- Clamps the side wall of a sliding plastic guard to a rail carriage, and holds the pin that clicks into the guard's catches.
- Datum: the carriage's middle; sizes along the wall, up and down.
- The wall is PC-ABS, 3.5 mm thick, between this part and the carriage. Its inside is flat from 44 below to 14.5 above, where a corner radius begins, and ends 26 behind.
- Carriage: M3 threads, 20 x 20 pattern, 3.5 deep.
- Pin: hardened, 4 mm m6, 16 long, 18.5 below the middle. It points outward through a 4.5 mm hole in the wall.
- A spring ball pushes the pin sideways with up to 9 N, 9.5 mm from the wall's inner face.
- A motor block passes 10 mm from the wall's inner face; screw heads must clear it too.
- Indoors, 10 to 40 °C. 1,000 a year.

Plastic under four small screw heads would be pressed at four spots, and a pin held in it could work loose. A steel plate takes both loads.

It is 32 × 39.5 mm, laser cut from 4 mm mild steel and zinc plated. The top edge stops 14.5 mm above the middle, where the wall's corner radius starts; any higher and the plate would not lie flat. The lower edge is 25 mm below the middle, which leaves 6.5 mm under the pin's axis.

The thickness gives the pin a grip of one diameter. The ball's 9 N acts 11.5 mm from the middle of that grip, so the hole's wall sees about 6 × 104 / (4 × 4²) = 10 MPa. The hole is reamed to 3.98 mm for a press fit. The four screw holes are 3.4 mm.

With M3 × 10 screws, 2.5 mm of thread enters the carriage, short of its 3.5 mm depth. Plate and button heads stand under 6 mm from the wall, clear of the motor block.

The model, in CadQuery:

```python
"""Guard plate. It clamps the guard's wall to the carriage, and carries the catch pin.

The origin is the carriage's middle, on the wall's inner face; y points down, z away from the wall.
"""

import cadquery as cq

CLEAR = {3: 3.4, 4: 4.5}
PRESS = 0.02
GUARD_PLATE_T = 4
CATCH_Z = -18.5
CARRIAGE_HOLES = 20

y_min, y_max = -14.5, 6.5 - CATCH_Z

plate = (
    cq.Workplane("XY")
    .center(0, (y_min + y_max) / 2)
    .rect(32, y_max - y_min)
    .extrude(GUARD_PLATE_T)
    .edges("|Z")
    .fillet(3)
)
plate = (
    plate.faces(">Z")
    .workplane(origin=(0, 0, 0))
    .rarray(CARRIAGE_HOLES, CARRIAGE_HOLES, 2, 2)
    .hole(CLEAR[3])
)
plate = (
    plate.faces(">Z")
    .workplane(origin=(0, -CATCH_Z, 0))
    .hole(4 - PRESS)
)

result = plate
```
